A light drone lands on two straight skids. Each skid end needs a part that touches the ground, softens the landing and keeps dirt out of the tube.

- Skid: a carbon tube, 10 mm outside, 8 mm bore and 290 mm long, cut square.
- A clamp at the middle of the skid reaches 7.2 mm below the tube's axis and must stay off flat ground.
- Load: 15 N on each part in a hard landing.
- It must hold through flight and landings, yet be replaceable by hand in the field.
- It lives outdoors in sun and dust, on tarmac, grass or gravel.
- Keep it light: four are carried on every flight.
- 4,000 a year.

Sun and ozone crack many rubbers; EPDM stands both. The part is compression moulded in one piece, in a two-part mould with a core pin that forms the bore.

The bore is 9.4 mm for a 10 mm tube, so the rubber is stretched by about 6 % and grips without glue. The tube goes in 19 mm, and a 3 mm end wall closes it.

The largest radius is 9.5 mm, which holds the clamp 2.3 mm off the ground. Under 15 N the skid bends by about half a millimetre and the rubber gives by roughly as much again, so a little over 1 mm of that gap remains. The rubber is 4.8 mm thick at this tread, where it cushions. Elsewhere the outside drops to two narrower waists, with 1.5 mm of wall at the thinnest, which saves weight. A bead at the open end stiffens the mouth and gives fingers a hold for pulling the foot off. Edges are rounded by 0.8 mm.

CAD program (CadQuery, mm):

```python
"""Foot."""

import cadquery as cq

FOOT_R = 9.5
FOOT_BORE, FOOT_DEPTH, FOOT_BLEND = 9.4, 19, 0.8
FOOT_PROFILE = [(7.5, 0), (7.5, 2.6), (6.2, 3.4), (6.2, 5.3), (8.2, 6.2), (FOOT_R, 8), (FOOT_R, 12.5), (8.2, 14.2), (6.5, 15), (6.5, 16.5), (8, 17.5), (8, 20.2), (6, 22)]


def spun(profile):
    """The solid that a profile of (radius, z) gives about the z axis."""
    return cq.Workplane("XZ").polyline(profile).close().revolve(360, (0, 0), (0, 1))


foot = (
    spun([(0, 0), *FOOT_PROFILE, (0, FOOT_PROFILE[-1][1])])
    .edges("%CIRCLE")
    .fillet(FOOT_BLEND)
    .cut(cq.Workplane("XY").circle(FOOT_BORE / 2).extrude(FOOT_DEPTH))
)

result = foot
```
